Design the upper terminal of a resin-cast vacuum switch. Measure up from the top of the vacuum bottle.

At 0 the bottle's copper stem ends in a flat face, 23.9 in diameter, tapped M10 and 23 deep. Resin is cast round the terminal up to 27. At 49 two cable lugs, each 2.5 thick, lie back to back on the terminal. An M10 brass nut, 8.4 high, clamps them over a disc spring that is 1.25 thick when flat, at 3 kN.

The terminal carries 13.9 A all the time, and 10 kA for 0.17 s in a fault. Linemen may undo and retighten the nut on site, and the terminal must not turn in the resin when they do. Outdoor cabinet, −40 to 55 °C. Yearly need: 600.

The fault decides the copper and the nut decides the rest. I turn it from ETP copper bar: a 22 body, 49 long, with an M10 stud at each end, silvered for the joints.

The lower stud is 18 long. A relief under its shoulder lets the 22 face land flat on the stem and carry the current. Even if the 7.6 relief carried all 10 kA, it would warm by only about 50 K.

Both threads are right-handed. Tightening the nut therefore drives the terminal harder onto its shoulder. Undoing it takes about 6 N·m the other way, only 0.3 MPa on the resin round the body. A groove 2 deep and 6 wide, from 8 to 14 up, keys it against lengthwise pull.

The upper stud is 20 long. Lugs, spring and nut take 14.7, so about 5 stand out. It has no relief, which keeps its root strong: the spring's 3 kN makes 52 MPa in the thread.

The part in OpenSCAD (millimetres):

```openscad
// Top terminal. Heights run up from the foot of the switch's resin pole; the top of the bottle, the brief's 0, lies at 335.

$fn = 96;

PITCH = 1.5;  // M10
BOTTLE_TOP = 335;
TERMINAL_TOP = 384;
TOP_TERMINAL_GROOVE = [BOTTLE_TOP + 8, BOTTLE_TOP + 14];

function reversed(points) = [for (i = [len(points) - 1 : -1 : 0]) points[i]];

// Corners of a thread that stands off a shoulder, to the middle of its chamfered end. Without a relief it runs out in the full shank.
function stud(d, shoulder, end, relieved = true) =
    let (way = sign(end - shoulder), root = d / 2 - 0.8 * PITCH, relief = 2 * PITCH)
    concat(
        relieved
            ? [[root, shoulder], [root, shoulder + way * relief], [d / 2, shoulder + way * relief]]
            : [[d / 2, shoulder]],
        [[d / 2, end - way * (d / 2 - root)], [root, end], [0, end]]
    );

// Corners of a square groove in a round face.
function recess(r, root, start, end) = [[r, start], [root, start], [root, end], [r, end]];

function top_terminal_profile() = concat(
    reversed(stud(10, BOTTLE_TOP, BOTTLE_TOP - 18)),
    [[11, BOTTLE_TOP]],
    recess(11, 9, TOP_TERMINAL_GROOVE[0], TOP_TERMINAL_GROOVE[1]),
    [[11, TERMINAL_TOP]],
    stud(10, TERMINAL_TOP, TERMINAL_TOP + 20, relieved = false)
);

module top_terminal() {
    rotate_extrude()
        polygon(top_terminal_profile());
}

top_terminal();
```
